The upper shell of a camera drone closes over its electronics and is the face people see. Datum: craft centre at ground level, x forward, z up, mm.

- Rests on a flat deck at z 33; M3 screws come from below at (±74.5, ±16.8), each in the middle of a round recess in the deck, 7.6 wide and 1.5 deep.
- Half-round arms, 22.6 wide and 10.8 high on the deck, cross y ±22 at x ±60.4, swept 19 degrees.
- Battery sockets, 15.5 x 8, face out at (-31.5, ±23.5, 42.5); a USB-C socket faces left at x 20, z 42.
- Leads reach z 52, or 55 between x -10 and -45, and drop towards the tail. The speed controller, about x 20, and the video transmitter, 26 square about x -56 with its top at z 49.5, need air.
- A 19 wide camera pivots at (75, 0, 41), looking 10 to 30 degrees up.
- A video aerial, 22 tall on a 6.5 x 8 stem, stands at the tail, leaning back 20 degrees. Its lead goes in through the seat, with a plug 3.6 square for the transmitter, and has the slack to lay the shell beside the craft before it is unplugged.
- Propellers sweep beyond y ±32.5.
- Quantity: 300 yearly, no moulds.

With 300 a year and no moulds, the shell is printed in PA12. A mould would need slides at the tail, for the leaning aerial seat, and lifters inside for the four screw bosses, which end at z 40 with a hollow above them; vents, arches and notches all open along its pull. It is built top down, because that gives the visible face the smoother skin.

The shell is 44 mm wide with 1.5 mm walls, 10.5 mm inside the propellers on each side. Its flat top at z 57.5 clears the leads and slopes down at both ends. An oval grille of 22 slots, each 1.3 mm wide, vents the speed controller; its bars are 3.5 mm deep to bear a finger. Two smaller grilles vent the transmitter.

Arches clear the arms, and notches open at the lower edge, so the shell lifts straight off past the sockets. Four bosses hold threaded inserts and drop 1.5 mm into the deck to locate it.

A fin rises to z 72, about 3 mm above the aerial, and touches first if the craft lands upside down on flat ground.

CAD program (build123d, mm):

```python
"""Cover."""

import math
from build123d import *

MOTOR_X, MOTOR_Y = 95.5, 121.5
DECK_TOP = 33
ARM_SWEEP = 19
ROTORS = {  # signs of x and y, hand (1 turns anticlockwise from above), angle of one blade
    "rear right": (-1, -1, -1, 48), "front right": (1, -1, 1, 9.5), "rear left": (-1, 1, 1, -40.5), "front left": (1, 1, -1, -9)}
CORNERS = [(sx, sy) for sx, sy, _, _ in ROTORS.values()]
SIDES = (-1, 1)
GAP = 0.3  # between printed pieces
INSERT_M3 = 4
ARM_OFFSET = 0.8
FAIRING_HALF, FAIRING_H, FAIRING_END, FAIRING_ROOT = 11.3, 10.5, 17.3, 19.8
SEAM_H = 0.3
SPAR_X = 63
END_BAY_HALF = 10.2
COVER_HALF, COVER_TOP, COVER_WALL, SHOULDER_R = 22, 57.5, 1.5, 4
COVER_NOSE = [(76, 22), (80, 17.5), (82, 12)]
COVER_TAIL = [(-77, 22), (-85, 12)]
NOSE_BREAK, NOSE_SLOPE, TAIL_BREAK, TAIL_SLOPE = 49, 14.5, -45, 13
HOOD_TOP, HOOD_HALF, HOOD_BLEND, HOOD_NOTCH = 54, 11.6, 5, 1.7
FIN_HALF, FIN_BLEND = 1.6, 7.5
FIN_CREST = [(-87, 72), (-62, 66), (-36, 57.4)]
SHELF_TOP, SHELF_END, SHELF_HALF, SHELF_WAIST, SHELF_EDGE = 47, -96, 9.5, 7.5, 2.5
OVAL_X, OVAL_L, OVAL_W, OVAL_SLOTS, OVAL_PITCH = 33.5, 62.5, 33, 22, 2.87
VENT_X, VENT_Y, VENT_L, VENT_W, VENT_SLOTS, VENT_PITCH = -58.3, 14.7, 36, 9.4, 14, 2.6
GRILLE_SLOT = 1.3
GRILLE_T = 3.5  # the oval's bars are deeper than the wall, to bear a finger
COVER_SCREWS = [(sx * 74.5, sy * 16.8) for sx, sy in CORNERS]
BOSS_D, BOSS_H, PILOT_H = 7, 7, 1.5
USB_NOTCH = (14, 13)  # in the left wall's lower edge
XT_W = 15.5
XT_H = 8
XT_X = -31.5
XT_Z = 42.5
XT_GRIP = 8
STACK_X = 20
ANTENNA_FOOT = (-90.5, 0, SHELF_TOP)
ANTENNA_LEAN = 20
STEM_D = 6.5
STEM_L, STEM_BOSS = 8, 11
STEM_WAY_X = ANTENNA_FOOT[0] - 0.5  # the lead's way runs under the whole seat, so that the antenna's plug passes; the stem stops on the ledges beside it
UP = (Align.CENTER, Align.CENTER, Align.MIN)
DOWN = (Align.CENTER, Align.CENTER, Align.MAX)


def sin(degrees):
    return math.sin(math.radians(degrees))


def cos(degrees):
    return math.cos(math.radians(degrees))


def tan(degrees):
    return math.tan(math.radians(degrees))


def outline(nose, tail):
    """Both sides of a plan that is given for the left side."""
    left = nose[::-1] + tail
    return left + [(x, -y) for x, y in left[::-1]]


def arm_point(sx, sy, along, across=0):
    """A point in plan, measured along an arm from its motor, and across it away from the middle."""
    across -= ARM_OFFSET
    return (sx * (MOTOR_X - along * sin(ARM_SWEEP) + across * cos(ARM_SWEEP)), sy * (MOTOR_Y - along * cos(ARM_SWEEP) - across * sin(ARM_SWEEP)))


def arm_plane(sx, sy, along):
    """Square to an arm at deck level, facing the fuselage."""
    return Plane((*arm_point(sx, sy, along), DECK_TOP), (sy * cos(ARM_SWEEP), -sx * sin(ARM_SWEEP), 0), (-sx * sin(ARM_SWEEP), -sy * cos(ARM_SWEEP), 0))


def arm_body(sx, sy, grow, start, end, below=0):
    """The half-round fairing, grown or shrunk, from start (along the arm) to end (from the centre line)."""
    with BuildPart() as body:
        with BuildSketch(arm_plane(sx, sy, start)):
            Ellipse(FAIRING_HALF + grow, FAIRING_H + grow)
            split(bisect_by=Plane.XZ, keep=Keep.BOTTOM)
            if below:
                Rectangle(2 * (FAIRING_HALF + grow), below, align=(Align.CENTER, Align.MAX))
        extrude(amount=MOTOR_Y - start)
        split(bisect_by=Plane((0, sy * end, 0), z_dir=(0, sy, 0)))
    return body.part


def wall_plane(side, x, z, y=COVER_HALF):
    """On the outside of a fuselage wall, facing out."""
    return Plane((x, side * y, z), (-side, 0, 0), (0, side, 0))


def roof(x):
    """Height of the cover's top on the centre line, without fin and hood."""
    return COVER_TOP - max(x - NOSE_BREAK, 0) * tan(NOSE_SLOPE) - max(TAIL_BREAK - x, 0) * tan(TAIL_SLOPE)


def cover_block(inset):
    """The cover's body, or with the wall as inset the room in it."""
    with BuildPart() as block:
        with BuildSketch(Plane.YZ) as section:
            Rectangle(2 * (COVER_HALF - inset), COVER_TOP - inset, align=(Align.CENTER, Align.MIN))
            fillet(section.vertices().group_by(Axis.Y)[-1], SHOULDER_R - inset)
        extrude(amount=MOTOR_X, both=True)
        with BuildSketch(Plane.XY.offset(DECK_TOP - inset)):
            Polygon(*outline(COVER_NOSE, COVER_TAIL), align=None)
            if inset:
                offset(amount=-inset, kind=Kind.INTERSECTION)
        extrude(amount=COVER_TOP, mode=Mode.INTERSECT)
        for x, slope in ((NOSE_BREAK, NOSE_SLOPE), (TAIL_BREAK, -TAIL_SLOPE)):
            split(bisect_by=Plane((x, 0, COVER_TOP), z_dir=(sin(slope), 0, cos(slope))).offset(-inset), keep=Keep.BOTTOM)
    return block.part


def ridge(xs, half, blend):
    """A tall rib along the cover's top that flows into it on both sides."""
    with BuildPart() as rib:
        for x in xs:
            with BuildSketch(Plane.YZ.offset(x)):
                with Locations((0, roof(x) - 1)):
                    Rectangle(2 * (half + blend), 2, align=(Align.CENTER, Align.MIN))
                    Rectangle(2 * (half + blend / 2), blend + 2, align=(Align.CENTER, Align.MIN))
                    Rectangle(2 * half, 4 * blend, align=(Align.CENTER, Align.MIN))
                with Locations(*[(side * (half + blend), roof(x) + blend - 0.1) for side in SIDES]):
                    Circle(blend, mode=Mode.SUBTRACT)
                    Rectangle(2 * blend, blend, align=(Align.CENTER, Align.MIN), mode=Mode.SUBTRACT)
        loft(ruled=True)
    return rib.part


def antenna_plane():
    return Plane(ANTENNA_FOOT, (cos(ANTENNA_LEAN), 0, sin(ANTENNA_LEAN)), (-sin(ANTENNA_LEAN), 0, cos(ANTENNA_LEAN)))


nose, tail = COVER_NOSE[-1], COVER_TAIL[-1]
with BuildPart() as hood:
    add(ridge((NOSE_BREAK + 10, nose[0]), HOOD_HALF, HOOD_BLEND))
    with BuildSketch():
        Polygon(*outline(COVER_NOSE, COVER_TAIL), align=None)
    extrude(amount=HOOD_TOP, mode=Mode.INTERSECT)
with BuildPart() as fin:
    add(ridge((FIN_CREST[0][0], TAIL_BREAK, FIN_CREST[-1][0]), FIN_HALF, FIN_BLEND))
    with BuildSketch(Plane.XZ):
        with BuildLine():
            ThreePointArc(*FIN_CREST)
            Polyline(FIN_CREST[-1], (FIN_CREST[-1][0], SHELF_TOP), (tail[0], SHELF_TOP), (tail[0], COVER_TOP), FIN_CREST[0])
        make_face()
    extrude(amount=COVER_HALF, both=True, mode=Mode.INTERSECT)
with BuildPart() as shelf:
    with BuildSketch(Plane.XY.offset(DECK_TOP)):
        with BuildLine():
            for side in SIDES:
                ThreePointArc((tail[0], side * tail[1]), (ANTENNA_FOOT[0], side * SHELF_WAIST), (SHELF_END, side * SHELF_HALF))
            Line((SHELF_END, SHELF_HALF), (SHELF_END, -SHELF_HALF))
            Line(tail, (tail[0], -tail[1]))
        make_face()
    extrude(amount=SHELF_TOP - DECK_TOP)
    split(bisect_by=Plane((SHELF_END, 0, SHELF_TOP - SHELF_EDGE), z_dir=(1, 0, 1)))
    with Locations(antenna_plane().offset(-SHELF_EDGE)):
        Cylinder(STEM_BOSS / 2, STEM_L + COVER_WALL - SHELF_EDGE, align=DOWN)
with BuildPart() as backing:
    with BuildSketch(Plane.XY.offset(SHELF_TOP)):
        with Locations((OVAL_X, 0)):
            Ellipse(OVAL_L / 2 + COVER_WALL, OVAL_W / 2 + COVER_WALL)
    extrude(amount=COVER_TOP)
    add(cover_block(GRILLE_T), mode=Mode.SUBTRACT)
with BuildPart() as fittings:
    # The oval grille's backing and the screw bosses
    add(backing.part)
    for x, y in COVER_SCREWS:
        with BuildSketch(Plane.XY.offset(DECK_TOP)):
            with Locations((x, y)):
                Circle(BOSS_D / 2)
            with Locations((x + math.copysign(BOSS_D / 3, x), y + math.copysign(BOSS_D / 3, y))):
                Rectangle(BOSS_D, BOSS_D * 0.8, rotation=math.copysign(45, x * y))
        extrude(amount=BOSS_H)
    add(cover_block(COVER_WALL / 2), mode=Mode.INTERSECT)
with BuildPart() as cover:
    add([cover_block(0), hood.part, fin.part, shelf.part])
    add(cover_block(COVER_WALL), mode=Mode.SUBTRACT)
    add(fittings.part)
    # Camera opening under the hood
    with Locations((SPAR_X, 0, DECK_TOP)):
        Box(MOTOR_X - SPAR_X, 2 * END_BAY_HALF, HOOD_TOP - COVER_WALL + 0.2 - DECK_TOP, align=(Align.MIN, Align.CENTER, Align.MIN), mode=Mode.SUBTRACT)
    with BuildSketch():
        with BuildLine():
            ThreePointArc((nose[0], -END_BAY_HALF), (nose[0] - HOOD_NOTCH, 0), (nose[0], END_BAY_HALF))
            Line((nose[0], -END_BAY_HALF), (nose[0], END_BAY_HALF))
        make_face()
    extrude(amount=COVER_TOP, mode=Mode.SUBTRACT)
    # Grilles
    with BuildSketch(Plane.XY.offset(SHELF_TOP)):
        with Locations((OVAL_X, 0)):
            Ellipse(OVAL_L / 2, OVAL_W / 2)
            with GridLocations(OVAL_PITCH, 0, OVAL_SLOTS, 1):
                Rectangle(GRILLE_SLOT, OVAL_W + 1, mode=Mode.INTERSECT)
    extrude(amount=COVER_TOP, mode=Mode.SUBTRACT)
    with BuildSketch(Plane.XY.offset(SHELF_TOP)):
        with Locations((VENT_X, VENT_Y), (VENT_X, -VENT_Y)):
            SlotOverall(VENT_L, VENT_W)
            with GridLocations(VENT_PITCH, 0, VENT_SLOTS, 1):
                Rectangle(GRILLE_SLOT, VENT_W + 1, mode=Mode.INTERSECT)
    extrude(amount=COVER_TOP, mode=Mode.SUBTRACT)
    # Arches over the arms, and notches for the battery sockets and the USB plug
    add([arm_body(sx, sy, SEAM_H + GAP, FAIRING_END, FAIRING_ROOT - GAP, 1) for sx, sy in CORNERS], mode=Mode.SUBTRACT)
    for side, x, wide, high in (*[(side, XT_X, XT_W + 2 * GAP, XT_Z + XT_H / 2 + GAP - DECK_TOP) for side in SIDES], (1, STACK_X, *USB_NOTCH)):
        with BuildSketch(wall_plane(side, x, DECK_TOP)):
            RectangleRounded(wide, 2 * high, 2 * GAP)
        extrude(amount=-COVER_WALL, mode=Mode.SUBTRACT)
    # Antenna seat and the way for its lead
    with Locations(antenna_plane()):
        Cylinder(STEM_D / 2 + GAP / 2, 2 * STEM_L, mode=Mode.SUBTRACT)
    with Locations((STEM_WAY_X, 0, SHELF_TOP - STEM_L + 2)):
        Box(XT_GRIP, STEM_D / 1.5, STEM_L - 1, align=(Align.MIN, Align.CENTER, Align.MAX), mode=Mode.SUBTRACT)
    # Pilots and insert holes
    with Locations(*[(x, y, DECK_TOP - PILOT_H) for x, y in COVER_SCREWS]):
        Cylinder(BOSS_D / 2, PILOT_H, align=UP)
        Cylinder(INSERT_M3 / 2, BOSS_H, align=UP, mode=Mode.SUBTRACT)

result = cover.part
```
